Closing the underside of a small bench instrument is this part's task. The shell's egg-shaped opening reaches, from the spin axis, 91.4 mm ahead, 63.4 mm behind and 62.7 mm to each side; ribs in it bear on the part's edge 8.5 mm above the bench, and four posts end 44 mm up, at 46 mm ahead and 39 mm aside, and at 43 mm behind and 38 mm aside, for 2.9 x 9.5 mm screws with 5.5 mm heads. Underneath, a rubber foot ring holds on by nine 3 mm pegs made for 2 mm of thickness, on a line 7 mm inside the shell's outline, or 8.5 mm at nose and tail, where a raised band makes the shell 1.5 mm larger. A motor and a board above it give off about 5 W. Make 20,000 a year; the unit weighs 430 g.

The plate is a flat 2 mm sheet of ABS, as the pegs require, and it stops 0.3 mm inside the shell all round.

The posts end 35.5 mm above it. Rather than use very long screws, I raise four hollow wells from the plate to meet the posts. The short screws go up inside, and their heads clamp a 2 mm floor at the top of each well. Inside, the wells narrow from 8.2 to 7 mm, so a 5.5 mm head passes and the core draws. Outside they taper too.

Twelve slots, 30 x 2 mm, lie in two groups under board and motor to let the heat out. The nine peg holes are 3 mm. All openings and wells point straight up, so a two-part injection mould without slides makes the plate.

CAD program (build123d, mm):

```python
"""Bottom plate."""

import math
from functools import cache
from build123d import *

plan = [(-92.5, 0), (-90.5, 17), (-81.5, 35), (-66, 50.5), (-44, 60), (-22, 64), (-2, 65), (18, 63.5), (37, 60), (52, 55.5), (61.5, 49), (64.5, 33), (65, 16), (65, 0)]
crown = 109
nose_form, tail_form, side_form = (0.08, 2.7), (0.21, 7), (0.05, 3.7)  # lean, and fullness of the dome
band_rise, band_half, band_draft, band_blend = 1.5, 36, 2, 1.2
wall = 2
skirt_z = 5.5
mount_z = 44
bottom_posts = [(-46, 39), (-46, -39), (43, 38), (43, -38)]
bottom_z, well_d = 6.5, 7
stud_count = 36
stud_inset = 7
peg_d = 3
peg_every = 4
UP = (Align.CENTER, Align.CENTER, Align.MIN)


def outline(z, inset):
    """The closed section of the skin at height z, inset inside it."""
    rise = z / (crown - inset)
    nose, tail, side = -plan[0][0], plan[-1][0], max(y for _, y in plan)
    shrink = lambda size, lean, full: (1 - inset / size) * (1 - lean * rise) * math.sqrt(1 - rise**full)
    half = []
    for x, y in plan:
        length, form = (nose, nose_form) if x < 0 else (tail, tail_form)
        corner = math.hypot(x / length, y / side) ** rise**4  # corners round off toward the crown
        half.append((x * shrink(length, *form) / corner, y * shrink(side, *side_form) / corner, z))
    points = half[::-1] + [(x, -y, z) for x, y, z in half[1:-1]]
    return Wire([Edge.make_spline(points, periodic=True, parameters=list(range(len(points) + 1)))])


@cache
def skin(inset):
    top = crown - inset
    return Solid.make_loft([*(outline(top * math.sin(math.radians(a)), inset) for a in (0, 12, 24, 35, 45, 54, 62, 70, 77, 84)), Vertex(0, 0, top)])


@cache
def banded(inset):
    """The skin with the raised band that runs from nose to tail."""
    with BuildPart() as body:
        with BuildSketch(Plane.YZ):
            Trapezoid(2 * (band_half - inset), crown + 5, 90 - band_draft, align=(Align.CENTER, Align.MIN))
        extrude(amount=100, both=True)
        add(skin(inset - band_rise), mode=Mode.INTERSECT)
        add(skin(inset))
        fillet(body.edges().sort_by(SortBy.LENGTH)[-2:], band_blend)
    return body.part


stud_line = outline(skirt_z, stud_inset)
studs = [(p.X, p.Y) for p in (stud_line @ ((k + 0.5) / stud_count) for k in range(stud_count))]
pegs = studs[1::peg_every]

with BuildPart() as plate:
    add(section(banded(wall + 0.3), Plane.XY.offset(bottom_z + wall), mode=Mode.PRIVATE))
    extrude(amount=wall, dir=(0, 0, -1))
    with Locations([(x, y, bottom_z) for x, y in bottom_posts]):
        Cone(well_d / 2 + 2.2, well_d / 2 + 1.6, mount_z - bottom_z, align=UP)
        Cone(well_d / 2 + 0.6, well_d / 2, mount_z - bottom_z - wall, align=UP, mode=Mode.SUBTRACT)
        Hole(1.6)
    with BuildSketch(Plane.XY.offset(bottom_z)):
        with Locations(pegs):
            Circle(peg_d / 2)
        with Locations((-60, 0), (0, 0)), GridLocations(5, 0, 6, 1):  # vents under board and motor
            SlotOverall(30, 2, rotation=90)
    extrude(amount=wall, mode=Mode.SUBTRACT)

result = plate.part
```
